Needed: 120 pins a year, each the moving anchor of a gas spring that lifts a machine's window.

- The pin sits in a stainless rib, 6 mm thick, with an M6 thread right through it. Nothing may project from the rib's far side.
- The spring's eye is 6 mm wide with a 6.1 mm bore. Its near side must stay 6 mm clear of the rib's face.
- The spring pushes with 180 N at right angles to the pin, in either position of the window. The eye turns on the pin as the window swings through 70°.
- The eye must not work its way off, yet must come off for replacement without removing the pin.
- The pin must be tightened from the spring's side.
- Indoor air, some fine dust, no painting.

Stud, spacer and journal lie on one axis, so the pin is turned in one piece. Hexagon bar, 14 mm across flats, leaves a 6 mm collar that is both the spacer and the grip for a spanner. 303 cuts freely and needs no coating.

The M6 stud is 6 mm long and ends flush with the rib's far side. Behind the collar its thread has a relief, so the collar seats fully.

The journal is 6 mm in diameter. A groove for a clip starts 6.3 mm from the collar, which leaves the 6 mm eye 0.3 mm of play. Pulling the clip frees the spring.

The load acts 9.15 mm from the rib. If the pin worked loose, the 4.4 mm neck would bend most where the thread begins, 1.5 mm inside the rib. It would carry 180 × 10.65 / 8.36 = about 229 MPa there, past the 190 MPa at which annealed 303 may yield. Tightened, the collar takes that moment against the rib, so the thread is locked with adhesive.

CAD program (CadQuery, mm):

```python
"""Short strut pin."""

import cadquery as cq

PITCH = {3: 0.5, 4: 0.7, 5: 0.8, 6: 1, 8: 1.25, 10: 1.5, 16: 2}
RELIEF = 1.5  # of a turned thread, in pitches
RIB_T = 6
EYE_W = 6
EYE_OFF = 6
PIN_FLATS = 14
SHORT_PIN = (6, RIB_T, EYE_OFF)


def hexagon(flats, z0, z1):
    outline = cq.Workplane("XY", origin=(0, 0, z0)).polygon(6, flats, circumscribed=True)
    return outline.extrude(z1 - z0).rotate((0, 0, 0), (0, 0, 1), 30)


def turned(*profile):
    """A profile of radius and height, revolved about z."""
    return cq.Workplane("XZ").polyline(profile).close().revolve(360, (0, 0, 0), (0, 1, 0))


def strut_pin_profile(m, stud, collar):
    """Stud with its relief, collar, journal for the gas spring's eye, groove for a DIN 6799 clip."""
    relief, groove, rim = RELIEF * PITCH[m], collar + EYE_W + 0.3, 0.6 * PIN_FLATS
    neck = round((m - relief) / 2, 1)
    return [(0, -stud), (neck, -stud), (m / 2, m / 2 - neck - stud), (m / 2, -relief), (neck, -relief), (neck, 0), (rim, 0), (rim, collar), (3, collar),
            (3, groove), (2.5, groove), (2.5, groove + 0.75), (3, groove + 0.75), (3, groove + 2.2), (2.5, groove + 2.7), (0, groove + 2.7)]


def hexagon_pin(sizes):
    profile = strut_pin_profile(*sizes)
    return turned(*profile).intersect(hexagon(PIN_FLATS, profile[0][1], profile[-1][1]))


result = hexagon_pin(SHORT_PIN)
```
